- Closes the bow end of a pressure vessel at 20 MPa and brings all forward leads through.
- Tube: 250 mm outside, 216 mm H7 seal bore 24 deep, six M6 threads on a 233 mm circle, a 6 mm dowel at the top.
- Datum for what follows: the axis, x across, y up.
- Outside: fifteen fittings with M12 × 1.5 shanks 12 mm long and face seals. Fourteen are up to 22 mm across, one is 24. There is also a 40 mm zinc anode on an M8 stud.
- Inside: a connector plug on two M4 screws at (±52, 18), and two 12 mm guide pins at (±30, −50), seated 20 mm deep, that carry the electronics' far end.
- It must come off by hand tools after months in the sea.
- One a year.

Fifteen ports weaken a plate that already bends under 20 MPa, so thickness comes first. The cap is turned from 6061-T6 with a 25 mm flange and a 22 mm spigot, 47 mm in all. As a plain plate it sees 1.25 × 20 × (116.5/47)² = 154 MPa at its centre. At the middle port it's still about 135 MPa, and the hole can nearly double that, locally past the 240 MPa yield, so the cap must pass a pressure test before it dives.

Fourteen ports lie on a 160 mm circle, 35.6 mm apart, which leaves 13.6 mm between the fittings for fingers. The fifteenth sits 46 mm above the centre, clear of the anode.

The spigot has 0.2 mm of play and carries two O-rings in grooves whose floors lie 2.4 mm from the bore, which squeezes the 3 mm cord by 20%. A second ring backs up the first. Two tapped holes in the flange let the cap's own screws jack it out when the seals stick.

The model, in CadQuery:

```python
"""Bow cap."""

from math import cos, radians, sin
import cadquery as cq

PITCH = {4: 0.7, 8: 1.25, 12: 1.5}  # M12 is the fine thread of the connector ports
CLEAR = {6: 6.6}
THREAD_DEPTH = dict(anode=13, plug=13)  # of the blind holes
SPIGOT_PLAY = 0.2
DOWEL_FLOOR = 2
SPIGOT = 22
SEAL_STEP = 3
CONTROL = dict(d=250, wall=20, flange=25, screw=6, screws=6)
GROOVES = (-7, -15)
GROOVE_W = 3.5
CORD = 3
SQUEEZE = 0.2
CAP_DOWEL_HOLE = 6.1
PORT_R, PORTS, PORT_THREAD, MIDDLE_PORT = 80, 14, 16, (0, 46)  # M12 x 1.5 bulkhead connector ports
CHASSIS = dict(guides=[(-30, -50), (30, -50)], guide=(12, 120))
GUIDE_DEPTH = 20
DRAWER_Z = 18
PLUG_HOLES = [(s * 52, DRAWER_Z) for s in (-1, 1)]


def circle_of(pcd, count, start=0):
    return [(pcd / 2 * cos(radians(start + 360 * k / count)), pcd / 2 * sin(radians(start + 360 * k / count))) for k in range(count)]


def tapped(d, depth):
    """A blind thread, over a core hole three pitches deeper."""
    return dict(diameter=d - PITCH[d], cboreDiameter=d, cboreDepth=depth, depth=depth + 3 * PITCH[d])


def seal_bore(vessel):
    return vessel["d"] / 2 - vessel["wall"] + SEAL_STEP


def groove_root(vessel):
    return seal_bore(vessel) - CORD * (1 - SQUEEZE)


def cap_screws(vessel):
    return circle_of(vessel["d"] / 2 + seal_bore(vessel), vessel["screws"])


def jack_holes(vessel):
    """Two M6 threads in a cap's flange: two of its screws, turned into them, push it out of the tube."""
    return circle_of(vessel["d"] / 2 + seal_bore(vessel), 2, 180 / vessel["screws"])


def cap_dowel(vessel):
    """At the top of each end, so that a cap goes on one way only."""
    return 0, (vessel["d"] / 2 + seal_bore(vessel)) / 2


def cap_section(vessel):
    """The half section (r, z) of the turned cap, with its chamfers."""
    r, top = vessel["d"] / 2, vessel["flange"]
    spigot, root, half = seal_bore(vessel) - SPIGOT_PLAY / 2, groove_root(vessel), GROOVE_W / 2
    grooves = [corner for z in GROOVES for corner in ((spigot, z + half), (root, z + half), (root, z - half), (spigot, z - half))]
    return [(0, top), (r - 2, top), (r, top - 2), (r, 0.5), (r - 0.5, 0), (spigot, 0),
            *grooves, (spigot, -SPIGOT + 1), (spigot - 1, -SPIGOT), (0, -SPIGOT)]


PORT_HOLES = [(y, x) for x, y in circle_of(2 * PORT_R, PORTS, 180 / PORTS)] + [MIDDLE_PORT]  # clockwise from the top, seen from outside; the middle one last

outer = cq.Workplane("XY", origin=(0, 0, CONTROL["flange"]))
inner = cq.Workplane(cq.Plane(origin=(0, 0, -SPIGOT), xDir=(1, 0, 0), normal=(0, 0, -1)))  # its y points down

lid = cq.Workplane("XZ").polyline(cap_section(CONTROL)).close().revolve(360, (0, 0, 0), (0, 1, 0))

# Flange holes
lid = lid.copyWorkplane(outer).pushPoints(cap_screws(CONTROL)).hole(CLEAR[CONTROL["screw"]])
lid = lid.copyWorkplane(outer).pushPoints(jack_holes(CONTROL)).hole(CONTROL["screw"])
lid = lid.copyWorkplane(outer).pushPoints([cap_dowel(CONTROL)]).hole(CAP_DOWEL_HOLE)

# Anode thread and connector ports in the outer face
lid = lid.copyWorkplane(outer).pushPoints([(0, 0)]).cboreHole(**tapped(8, THREAD_DEPTH["anode"]))
lid = lid.copyWorkplane(outer).pushPoints(PORT_HOLES).cboreHole(12 - PITCH[12], 12, PORT_THREAD)

# Threads and guide pins in the inner face
lid = lid.copyWorkplane(inner).pushPoints([(x, -y) for x, y in PLUG_HOLES]).cboreHole(**tapped(4, THREAD_DEPTH["plug"]))
lid = lid.copyWorkplane(inner).pushPoints([(x, -y) for x, y in CHASSIS["guides"]]).hole(CHASSIS["guide"][0], GUIDE_DEPTH + DOWEL_FLOOR)

result = lid
```
